- Needed: the seat for a HEPA filter's gasket, also the floor of the bays beside it, in a hanging fan filter unit. 600 a year.
- Datum: seat face at the casing's centre; x along, y rearward, z up (mm).
- Casing inside: 1173×573, narrowing to 511 at both ends. Cross walls stand on the floor at x −495/530.
- Gasket: centred at x 17.5, 1033×478 outside, 10 wide, 30 kPa. Airway within: 1005×450.
- Fan deck's skirts cross above at x −115/150, z 32.
- Air spreaders' M4 screws: x −465/−135/170/500, y ±225, z 16.
- Tray arms, 3 thick, pass at x ±552.5, y 177 to 272.
- Rear hinges' 4 mm rivets: x 0/±565, each ±11, z 14.
- Gas-spring lugs: x ±565, y −18; up to 250 N each.
- End panels' M6 earth screws: y 0, z 31.
- Cable grommet: 20 mm hole, x −526, y 170.
- Switch magnet's M3 screws: x −568, y 136/178.

The gasket has 0.030 m² of face, so it pushes up with 0.030 m² × 30 kPa = 0.9 kN. The seat must stay flat under that.

I cut and fold it from 1.5 mm 304 sheet. That thickness also holds the M6 clinch nuts for the earth screws, which need 1.4 mm.

- **Window:** its long edges fold up 32 mm and bear on the fan deck's skirts at four crossings. The deck thus backs the seat in mid-span.
- **Land:** each fold uses 3 mm beside the airway. The flat starts 1 mm before the gasket does.
- **Arm slots:** 7 mm wide, with 2 mm free on each side of an arm. They lie at least 15 mm outside the gasket, so they do not break the seal.
- **Outer flanges:** 25 mm along the sides and 45 mm at the ends, where the earth nut sits 14 mm below the edge. The side flanges stop at the cross walls, so two separate 36 mm tabs back the outer hinges.

The model, in CadQuery:

```python
"""Seal frame. The filter's seat and the bay's floor; the window's flanges bear on the fan deck against the gasket's push.
Heights here count from 100 below the seat face, so that face lies at z = 100."""

import math

import cadquery as cq

LENGTH = 1175
WIDTH = 575
SEAM = 100
END, SIDE = LENGTH / 2, WIDTH / 2
THIN, MEDIUM, HEAVY = 1, 1.5, 3
OUTLET_L, OUTLET_W, OUTLET_X = 1005, 450, 17.5
SIDE_FLANGE = 32
END_SCREW_LOW = 131
PLENUM_L = OUTLET_L + 20
CLINCH = {3: (4.2, 6.3, 1.5), 4: (5.4, 7.9, 2), 5: (6.4, 8.7, 2), 6: (8.7, 11, 4)}  # shank, body, height
RIVET = 4
JIG_PLAY = 0.2  # where a rivet passes two sheets that are welded together
DECK_Z, DECK_W, DECK_H = 158, 265, 26
SPREADER_Z = DECK_Z - DECK_H
SPREADER_HOLE = 16
SPREADER_PITCH = 330
HINGE_XS = (-565, 0, 565)
HINGE_L = 40
KNUCKLE = 8
HINGE_HOLE = 14
HINGE_PITCH = 22
HINGE_Y = SIDE + KNUCKLE / 2
ARM_X = 551
ARM_YS = (130, 272)
ARM_BALL = (114, 18)
REED_AT = (-568, 157)
EAR_PITCH = 42
TRUNK_X = -526
TRUNK_Y = 170
BOTH = (-1, 1)


def flange(corner, out, up, length, height, t):
    """A square bend and its leg, about the middle of the outer corner line."""
    plane = cq.Plane(origin=corner, xDir=out, normal=cq.Vector(*out).cross(cq.Vector(*up)))
    k = math.sqrt(0.5)
    return (
        cq.Workplane(plane)
        .moveTo(-2 * t, 0)
        .threePointArc((-2 * t + 2 * t * k, 2 * t - 2 * t * k), (0, 2 * t))
        .lineTo(0, height)
        .lineTo(-t, height)
        .lineTo(-t, 2 * t)
        .threePointArc((-2 * t + t * k, 2 * t - t * k), (-2 * t, t))
        .close()
        .extrude(length / 2, both=True)
    )


SPREADER_XS = [OUTLET_X + s * (OUTLET_L + DECK_W) / 4 for s in BOTH]
SPREADER_SCREWS = [(x + i * SPREADER_PITCH / 2, SPREADER_Z - SPREADER_HOLE) for x in SPREADER_XS for i in BOTH]
UPPER_RIVETS = [(x + s * HINGE_PITCH / 2, SEAM + HINGE_HOLE) for x in HINGE_XS for s in BOTH]
MAGNET_SCREWS = [(REED_AT[0], REED_AT[1] + s * EAR_PITCH / 2) for s in BOTH]

t, end, side, front = MEDIUM, END - THIN, SIDE - THIN, HINGE_Y - ARM_BALL[0]
arm_y = (front + ARM_YS[1]) / 2
seat = (
    cq.Workplane("XY", origin=(0, 0, SEAM))
    .rect(2 * end - 4 * t, 2 * side - 4 * t)
    .moveTo(OUTLET_X, 0)
    .rect(OUTLET_L, OUTLET_W + 4 * t)
    .pushPoints([(s * (ARM_X + HEAVY / 2), arm_y) for s in BOTH])  # the tray's arms swing through these
    .slot2D(ARM_YS[1] - front + HEAVY + 4, HEAVY + 4, 90)
    .extrude(t)
)
for s in BOTH:
    seat = (
        seat
        .union(flange((OUTLET_X, s * side, SEAM), (0, s, 0), (0, 0, 1), PLENUM_L - 1, 25, t))
        .union(flange((OUTLET_X, s * OUTLET_W / 2, SEAM), (0, -s, 0), (0, 0, 1), OUTLET_L - 4, SPREADER_Z - SEAM, t))
        .union(flange((s * end, 0, SEAM), (s, 0, 0), (0, 0, 1), WIDTH - 2 * SIDE_FLANGE - 2, 45, t))
        .union(flange((s * HINGE_XS[-1], side, SEAM), (0, 1, 0), (0, 0, 1), HINGE_L - 4, 25, t))
    )

bond_holes = cq.Workplane("YZ").moveTo(0, END_SCREW_LOW).circle(CLINCH[6][0] / 2).extrude(END, both=True)
rivet_holes = (
    cq.Workplane("XZ", origin=(0, side, 0))
    .pushPoints(UPPER_RIVETS)
    .circle((RIVET + JIG_PLAY) / 2)
    .extrude(2 * t, both=True)
)
spreader_holes = (
    cq.Workplane("XZ")
    .pushPoints(SPREADER_SCREWS)
    .circle(CLINCH[4][0] / 2)
    .extrude(OUTLET_W / 2 + 10, both=True)
)
floor = cq.Workplane("XY", origin=(0, 0, SEAM))
magnet_holes = floor.pushPoints(MAGNET_SCREWS).circle(CLINCH[3][0] / 2).extrude(2 * t, both=True)
trunk_hole = (
    cq.Workplane("XY", origin=(0, 0, SEAM))
    .moveTo(TRUNK_X, TRUNK_Y)
    .circle(20 / 2)
    .extrude(2 * t, both=True)
)

result = seat.cut(bond_holes).cut(rivet_holes).cut(spreader_holes).cut(magnet_holes).cut(trunk_hole)
```
